We want a soft, non-slip cover for the palm of a robot hand. Four fingers press objects into it with about 50 N in all, often smooth ones.

It is bonded into a recess 0.8 mm deep in the rigid palm, whose floor runs parallel to the curved surface. Seen from the front, with the middle of the wrist face as datum (x to the thumb, z to the fingers), the recess has these corners, with radii: (−17, 85.3) R9, (37.3, 84) R6, (41, 58) R5, (15.5, 48.8) R12, (10.5, 29.3) R10, (−34.8, 13.6) R11, (−40, 66.5) R10, (−25, 73.5) R12.

The palm's surface stands 27 mm in front of the hand's mid-plane at z 16 to 32 and 21 mm at z 72. It curves back to that plane at both sides, about 46 mm from the middle.

Objects slide across the pad's edge, so it must not lift. 200 a year.

An edge that doesn't lift is the hard part here, so the pad sits in its recess and should barely rise above the palm at the rim.

It is 1.7 mm thick: 0.8 mm fills the recess and 0.9 mm stands proud, so that objects touch silicone before nylon. Round the whole rim a bevel 3.5 mm wide takes 0.8 mm off the height. No more than 0.1 mm is left standing at the edge, and a sliding object rides up the slope.

For that, the pad's face is the palm's own surface moved 0.9 mm straight forward, so its straight wall stands equally far out all round. At the two sides the palm slopes by up to 45 degrees. A face 0.9 mm from it, measured square to the surface, would make the wall up to 1.3 mm high there, and the same bevel would leave 0.3 to 0.5 mm for an object to catch on. In return the pad is a little thinner at the sides: where the bevel begins, it stands about 0.7 mm proud, square to the surface.

The outline follows the recess with 0.2 mm of gap all round for the adhesive and for scatter in both parts. The underside has the curve of the recess floor, so the pad lies down without being stretched and nothing pulls at the bond.

Silicone grips smooth objects without marking them. The pad is cured in a shut two-part mould, with a plunger of the pad's outline to form the underside.

The model, in FreeCAD:

```python
"""Palm pad."""

import math
import FreeCAD as App
import Part
from FreeCAD import Vector

PALM = [  # z, little-finger side, thumb side, front, back
    (0, -35, 34.5, -23.6, 23.6), (8, -39.2, 39.8, -26, 24.9), (16, -42.4, 43.4, -27, 25.6), (24, -44.4, 45.6, -27.2, 25.9),
    (32, -45.6, 46.8, -27, 25.9), (40, -46.5, 47, -26.5, 25.7), (48, -47, 46.6, -25.6, 25.4), (56, -47.4, 45.8, -24.4, 24.9),
    (64, -47.6, 44.9, -22.8, 24.3), (72, -47.8, 43.8, -20.7, 23.6), (80, -47.9, 42.6, -18.2, 22.8), (88, -48, 41.4, -15.2, 21.9),
    (96, -48, 40.1, -11.9, 20.9), (104, -48, 38.8, -8.4, 19.8)]
FULL_FRONT, FULL_BACK = 2.5, 3.8  # how square the section is; 2 is an ellipse
PAD_OUTLINE = [(-17, 85.3, 9), (37.3, 84, 6), (41, 58, 5), (15.5, 48.8, 12), (10.5, 29.3, 10), (-34.8, 13.6, 11), (-40, 66.5, 10), (-25, 73.5, 12)]
PAD_RECESS, PAD_PROUD, PAD_BEVEL = 0.8, 0.9, 3.5  # the palm's pad


def outline(corners):
    """A wire through corners (x, y, radius)."""
    points, runs = [Vector(c[0], c[1], 0) for c in corners], []
    for k, (corner, here) in enumerate(zip(corners, points)):
        back, on = (points[k - 1] - here).normalize(), (points[(k + 1) % len(points)] - here).normalize()
        half = back.getAngle(on) / 2
        leg, sag = corner[2] / math.tan(half), corner[2] / math.sin(half) - corner[2]
        runs.append([here + back * leg, here + (back + on).normalize() * sag, here + on * leg])
    edges = []
    for run, following in zip(runs, runs[1:] + runs[:1]):
        edges.append(Part.Arc(*run).toShape())
        edges.append(Part.LineSegment(run[-1], following[0]).toShape())
    return Part.Wire(edges)


def palm_section(z, left, right, front, back, wall):
    middle, half, points = (left + right) / 2, (right - left) / 2 - wall, []
    for k in range(36):
        c, s = math.cos(math.radians(10 * k - 95)), math.sin(math.radians(10 * k - 95))
        depth, full = (back - wall, FULL_BACK) if s > 0 else (-front - wall, FULL_FRONT)
        r = (abs(c) ** full + abs(s) ** full) ** (-1 / full)
        points.append(Vector(middle + half * r * c, depth * r * s, z))
    curve = Part.BSplineCurve()
    curve.interpolate(Points=points, PeriodicFlag=True, Parameters=[float(k) for k in range(37)])
    return Part.Wire([curve.toShape()])


def palm_skin(wall=0):
    """The palm's outer body, or what lies that far inside it."""
    return Part.makeLoft([palm_section(*row, wall) for row in PALM], True, False, False, 8)


def palm_pad_bed():
    return palm_skin(PAD_RECESS)


def palm_pad_dome():
    face = Part.Face(outline(PAD_OUTLINE).makeOffset2D(-0.2))
    face.rotate(Vector(0, 0, 0), Vector(1, 0, 0), 90)
    face.translate(Vector(0, -2, 0))
    dome = face.extrude(Vector(0, -38, 0))
    # moved forward, not grown, so that the wall is no higher at the sloping sides
    dome = dome.common(palm_skin().translated(Vector(0, -PAD_PROUD, 0))).Solids[0]
    crown = min((f for f in dome.Faces if isinstance(f.Surface, Part.BSplineSurface)), key=lambda f: f.CenterOfMass.x)
    rim = min(crown.Edges, key=lambda e: e.discretize(3)[1].x)
    # makeChamfer lays its first size on the first face that holds the edge
    sizes = (PAD_BEVEL, PAD_PROUD - 0.1)
    if not dome.ancestorsOfType(rim, Part.Face)[0].isSame(crown):
        sizes = sizes[::-1]
    return dome.makeChamfer(sizes[0], sizes[1], [rim])  # runs on round the whole rim


def make_palm_pad():
    return palm_pad_dome().cut(palm_pad_bed())


result = make_palm_pad()
Part.show(result)
```
